Hot gas from a 419 cc four-stroke engine at 3,600 rpm has to pass from its 28 mm exhaust port into a muffler, through a pipe that also helps to carry that muffler. Measured from the engine side of a 4.8 mm flange, the muffler's end wall is 53 mm away and the baffle inside it 233 mm; flange and end wall both have 32.15 mm holes on the pipe's axis. Take the gas at 600 °C and the 3.5 kg muffler as hanging wholly from the pipe, 210 mm from the flange, at three times its weight; 20,000 pipes are needed a year.

A straight S235 tube, 31.75 x 1.5 mm, fits both holes with 0.4 mm for welding. Its 28.75 mm bore is slightly wider than the port, so it does not throttle it.

The engine draws 0.419 x 30 = 12.6 L/s. Heated to 600 °C that becomes about 37 L/s, or 57 m/s in the pipe.

The muffler's weight gives 103 N x 210 mm = 21.6 Nm and a stress of 21 MPa, low enough for hot mild steel.

The length is 140 mm. Starting 1 mm inside the flange's face, the pipe ends about 87 mm into a chamber 179 mm long. That is near its middle, where the chamber's first lengthwise resonance has no pressure swing, so the pulses excite it least.

The tube is sawn square, tumbled, and enamelled after welding against heat and rust.

The model, in FreeCAD:

```python
"""Exhaust pipe."""

import FreeCAD as App
import Part
from FreeCAD import Vector

TUBE = 31.75
TUBE_WALL = 1.5
PIPE_L = 140

outer = Part.makeCylinder(TUBE / 2, PIPE_L)
bore = Part.makeCylinder(TUBE / 2 - TUBE_WALL, PIPE_L)

result = outer.cut(bore)
Part.show(result)
```
